- Closes the opening under a drone's fuel tank, flush with the hull. It is the outer skin of a cradle that drops out with the tank.
- Datum: middle of the opening's front edge. The opening is 248 mm wide and 388 mm long. Its rear corners have a radius of 5 mm, its front corners are square.
- Hull surface: along the middle it rises about 17 mm from front to rear. The sides lie 18 mm (front) to 21 mm (rear) higher than the middle.
- Glued on inside: two lengthwise keels, 3 mm thick, 70 mm either side of the middle, and two cross formers, 3 to 6 mm and 382 to 385 mm behind the front edge.
- Four M5 bolts with 9.5 mm heads hold the cradle, 114 mm either side, 16 and 372 mm aft. They go in from below, through the panel.
- Spilt petrol must run out by itself.
- Air flow at 130 km/h; the tank's weight is on the keels.
- 60 a year.

The panel follows a gentle double curve less than 40 mm deep and carries little load. One plug and a routed edge are enough for 60 a year, so it is 1 mm ABS, thermoformed. Petrol attacks ABS, so the panel needs fuel-proof paint.

The outline is 0.3 mm smaller than the opening all round, which makes it 247.4 mm wide. The cradle can then drop without rubbing.

The two keels divide the bottom into three channels, and the hull is lowest at the front. So there are three 8 mm drains, one per channel, 16 mm from the opening's front edge. There they clear the front former by 6 mm.

The two outer drains sit 77 mm from the middle, because their channels are lowest beside the keels, at 71.5 mm. At 88 mm, halfway to the bolt holes, they would leave a pool of petrol about 2 mm deep and 12 mm wide. At 77 mm, about 1.5 mm is left to the keel, and only a film of about 0.2 mm stays.

Four 11 mm holes let the bolt heads and their key through. The cradle comes off with the panel still glued to it.

The part in CadQuery (millimetres):

```python
"""Belly panel. X points to port, Y aft, Z up; the origin lies 10 mm ahead of the middle of the opening's front edge and 265 mm above it."""

import math
import cadquery as cq

POD_SKIN = 1
SEAM = 0.3
PLY_MID = 4
POD = [(-840, 10, 4, 6), (-832, 40, 11, 26), (-815, 72, 22, 62), (-785, 106, 37, 112), (-735, 138, 58, 160), (-650, 170, 89, 200),
       (-550, 196, 118, 227), (-380, 228, 155, 250), (-200, 250, 190, 262), (0, 258, 218, 265), (150, 258, 230, 264),
       (300, 250, 226, 257), (455, 235, 210, 240), (603, 214, 188, 195), (720, 188, 164, 140), (815, 150, 135, 85)]
POD_FORM, POD_ROWS = (2.6, 0.05), 63  # fullness and lean of the lower half; sections
TANK_FRAME_Y = 10
REAR_FRAME_Y = 398
DRAIN_XS = (-77, 0, 77)  # the outer ones close beside the keels, where their channels are lowest
DRAIN_Y = 26
DRAIN_D = 8
WALL_X = 130
TANK_Y = (TANK_FRAME_Y + REAR_FRAME_Y) / 2
BAY, BELLY = (2 * WALL_X - PLY_MID, REAR_FRAME_Y - TANK_FRAME_Y - PLY_MID), (248, REAR_FRAME_Y - TANK_FRAME_Y)  # between walls and frames; the opening in the hull
CRADLE_KEY = 11
BAY_LUG_BOLT = 14
CRADLE_BOLTS = (BAY[0] - 2 * BAY_LUG_BOLT, BAY[1] - 2 * BAY_LUG_BOLT)


def sin(angle):
    return math.sin(math.radians(angle))


def cos(angle):
    return math.cos(math.radians(angle))


def running(steps):
    """The running total of the steps, from 0."""
    run = [0]
    for step in steps:
        run.append(run[-1] + step)
    return run


def between(rows, x):
    """The row at x, on straight lines between the rows."""
    k = min(max(sum(r[0] <= x for r in rows), 1), len(rows) - 1)
    a, b = rows[k - 1], rows[k]
    return tuple(p + (q - p) * (x - a[0]) / (b[0] - a[0]) for p, q in zip(a, b))


def even(rows, count):
    """Rows at even steps, on curves that pass through the given ones and never overshoot them."""
    steps = [math.hypot(b[0] - a[0], max(abs(v - u) for u, v in zip(a[1:], b[1:]))) for a, b in zip(rows, rows[1:])]
    rates = [[(v - u) / h for u, v in zip(a, b)] for a, b, h in zip(rows, rows[1:], steps)]
    slopes = [rates[0], *([2 * p * q / (p + q) if p * q > 0 else 0 for p, q in zip(a, b)] for a, b in zip(rates, rates[1:])), rates[-1]]
    run, out = running(steps), []
    for i in range(count):
        s = i * run[-1] / (count - 1)
        k = min(sum(r <= s for r in run), len(steps)) - 1
        t, h = (s - run[k]) / steps[k], steps[k]
        out.append(tuple((1 + 2 * t) * (1 - t) ** 2 * a + t * (1 - t) ** 2 * h * p + t * t * (3 - 2 * t) * b + t * t * (t - 1) * h * q
                         for a, b, p, q in zip(rows[k], rows[k + 1], slopes[k], slopes[k + 1])))
    return out


def inside(rows, wall):
    """The rows (y, sizes across) that lie one wall further in; a closed nose moves back by the wall."""
    out = []
    for k, row in enumerate(rows):
        a, b = rows[max(k - 1, 0)], rows[min(k + 1, len(rows) - 1)]
        slopes = [(v - u) / (b[0] - a[0]) for u, v in zip(a[1:], b[1:])]
        steep = max(sum(slopes) / len(slopes), 0)
        back = wall * steep / math.hypot(1, steep)
        out.append((row[0] + back, *(size - wall * math.hypot(1, s) + s * back for size, s in zip(row[1:], slopes))))
    return out


def unit_arch(fullness, lean):
    turns = [k * 180 / 400 for k in range(401)]
    rise = [abs(sin(t)) ** (2 / fullness) if 0 < t < 180 else 0 for t in turns]
    fine = [((1 - lean * r) * math.copysign(abs(cos(t)) ** (2 / fullness), cos(t)), r) for t, r in zip(turns, rise)]
    run = running(math.dist(a, b) for a, b in zip(fine, fine[1:]))
    rows = [(s, *p) for s, p in zip(run, fine)]
    return [between(rows, run[-1] * k / 12)[1:] for k in range(13)], run[-1] / 12


def pod_body(wall=0):
    """The solid below the parting plane, along Y."""
    unit, step = unit_arch(*POD_FORM)
    lean = POD_FORM[1]
    sections = []
    for y, half, deep in inside([(r[0], r[1], r[3]) for r in even(POD, POD_ROWS)], wall):
        # from +x under the keel to -x
        points = [cq.Vector(half * u, y, -deep * v) for u, v in unit]
        ways = [cq.Vector(-lean * half, 0, -way * deep) * step for way in (1, -1)]
        arch = cq.Edge.makeSpline(points, tangents=ways, parameters=list(range(13)), scale=False)
        sections.append(cq.Wire.assembleEdges([arch, cq.Edge.makeLine(points[-1], points[0])]))
    return cq.Solid.makeLoft(sections)


def pod_spot(pod, x, y):
    """Point and outward normal on the hull's underside."""
    line = cq.Edge.makeLine(cq.Vector(x, y, -100), cq.Vector(x, y, -400)).intersect(pod)
    point = cq.Vector(x, y, min(v.Z for v in line.Vertices()))
    skin = max(pod.Faces(), key=lambda face: face.Area())
    normal = skin.normalAt(point).normalized()
    return point, normal * math.copysign(1, -normal.z)


def belly_hole(pod, x, y, d):
    point, normal = pod_spot(pod, x, y)
    return cq.Solid.makeCylinder(d / 2, 4 + d / 3, point + normal, normal * -1)


def make_belly_panel():
    pod = pod_body()
    # the plan of the opening, less the seam all round; the front edge is cut off square
    panel = (
        cq.Workplane(origin=(0, TANK_Y, -250))
        .box(BELLY[0] - 2 * SEAM, BELLY[1] - 2 * SEAM, 100)
        .edges("|Z and >Y")
        .fillet(5 - SEAM)
        .intersect(cq.Workplane(obj=pod))
        .cut(cq.Workplane(obj=pod_body(POD_SKIN)))
    )
    # the drains, and the ways to the cradle's bolts
    for x in DRAIN_XS:
        panel = panel.cut(cq.Workplane(obj=belly_hole(pod, x, DRAIN_Y, DRAIN_D)))
    keys = (
        cq.Workplane(origin=(0, TANK_Y, -300))
        .rarray(*CRADLE_BOLTS, 2, 2)
        .circle(CRADLE_KEY / 2)
        .extrude(100)
    )
    return panel.cut(keys)


result = make_belly_panel()
```
